- Lift a long-range quadcopter: 45 N from this rotor at full throttle, about 13 N in laden hover. It turns anticlockwise seen from above.
- Size class: 13 x 8 inch, so 330 mm across with about 203 mm of pitch.
- Seat: a flat boss, 19 mm wide, with a 6 mm shaft through its centre. The shaft stands 23 mm above the boss.
- An M6 flanged locknut, 14.2 mm across and 8 mm high, clamps it from above and drives it by friction.
- The next rotor's axis is 352 mm away, with a propeller of the same size.
- Unloaded speed is 11,250 rpm at 29.6 V, so it must run true and be balanced.
- Grass and grit will strike it. Crews replace it on site.
- 1,000 a year of this hand.

Twisted blades in these numbers call for injection moulding, and glass-filled nylon PA6-GF30 gives them stiffness and toughness. Three blades share the 45 N, 15 N each.

Bending grows toward the hub, so the blade thickens from 1.1 mm at the tip to about 5.9 mm at the hub and blends in with a 2 mm radius. The nose is round and the trailing edge 0.4 mm thick. The blade is widest, about 33 mm in plan, some 60 mm from the axis.

The hub is 25 mm across and 13 mm high. With an 8 mm nut on top, that uses 21 of the shaft's 23 mm. A solid hub would cool slowly and sink, so six pockets, 10 mm deep, core it from below. They leave walls of about 3 mm round the bore and outside.

The bore is reamed to 6.02 mm after moulding, which centres the propeller closely on its shaft.

The model, in CadQuery:

```python
"""Propeller CCW."""

import cadquery as cq

BLADES, HUB_D, HUB_H, HUB_CROWN, HUB_BORE, ROOT_FILLET, TRAILING_EDGE, CAMBER = 3, 25, 13, 0.3, 6.02, 2, 0.4, 0.035
BLADE = [(7, 9, -9, 8, 4.4, 6.2), (14, 9.6, -9.6, 8.9, 6, 5.8), (22, 12.5, -11.5, 10.4, 9.3, 5), (32, 15.5, -13.5, 11.6, 13, 4.3), (45, 18, -14.5, 11.9, 15.5, 3.8),
         (60, 19, -14, 11.8, 15, 3.4), (80, 18.5, -12.4, 11.2, 12, 2.9), (100, 17, -10.7, 10.4, 8.9, 2.5), (120, 14.8, -9, 9.5, 6.4, 2.1), (140, 12, -7.3, 8.6, 4.5, 1.7),
         (152, 10, -6.3, 8.1, 3.5, 1.5), (159, 8.3, -5.7, 7.7, 2.8, 1.3), (163, 5.8, -5.1, 7.2, 2.1, 1.2), (165, 2.5, -4, 6.6, 1.3, 1.1)]
HUB_POCKET_R, HUB_POCKET_W, HUB_POCKET_H = 7.8, 3.2, 10  # coring from below


def mean_line(row, s):
    """The blade's mean line at the share s of its chord, from the leading edge."""
    r, lead, trail, high, fall, thick = row
    return cq.Vector(r, lead + s * (trail - lead), high - s * fall + 4 * CAMBER * (lead - trail) * s * (1 - s))


def blade_section(row):
    """A cambered aerofoil with a round nose and a thin trailing edge. t runs from -1 under the trailing edge, through 0 at the nose, to 1 above it."""
    steps, swell = [k / 6 for k in range(-6, 7)], 1.3 * (row[5] - 0.6 * TRAILING_EDGE)
    points = [mean_line(row, t * t) + cq.Vector(0, 0, t * (TRAILING_EDGE / 2 + swell * (1 - t * t))) for t in steps]
    return cq.Wire.assembleEdges([cq.Edge.makeSpline(points, parameters=steps), cq.Edge.makeLine(points[-1], points[0])])


def propeller_blank():
    """As moulded, but for the bore. The blades thicken toward the hub and blend into it."""
    hub, end = HUB_D / 2, HUB_D / 2 - HUB_CROWN
    blade = cq.Workplane(obj=cq.Solid.makeLoft([blade_section(row) for row in BLADE]))
    # the hub's seam lies midway between two blades
    propeller = (
        cq.Workplane("XZ")
        .moveTo(end, 0)
        .lineTo(0, 0)
        .lineTo(0, HUB_H)
        .lineTo(end, HUB_H)
        .threePointArc((hub, HUB_H / 2), (end, 0))
        .close()
        .revolve(360, (0, 0, 0), (0, 1, 0))
        .rotate((0, 0, 0), (0, 0, 1), 180 / BLADES)
    )
    for i in range(BLADES):
        propeller = propeller.union(blade.rotate((0, 0, 0), (0, 0, 1), i * 360 / BLADES))
    # only the blade roots lie wholly within this box
    roots = cq.selectors.BoxSelector((-HUB_D, -HUB_D, 0.5), (HUB_D, HUB_D, HUB_H - 0.5), boundingbox=True)
    propeller = propeller.edges(roots).fillet(ROOT_FILLET)
    propeller = propeller.faces("|Z").edges().chamfer(0.3)
    pockets = (
        cq.Workplane("XY")
        .polarArray(HUB_POCKET_R, 0, 360, 2 * BLADES)
        .slot2D(HUB_POCKET_W + 2.5, HUB_POCKET_W, 90)
        .extrude(HUB_POCKET_H, taper=1)
    )
    return propeller.cut(pockets)


blank = propeller_blank()
result = blank.faces(">Z").workplane(origin=(0, 0, 0)).hole(HUB_BORE)
```
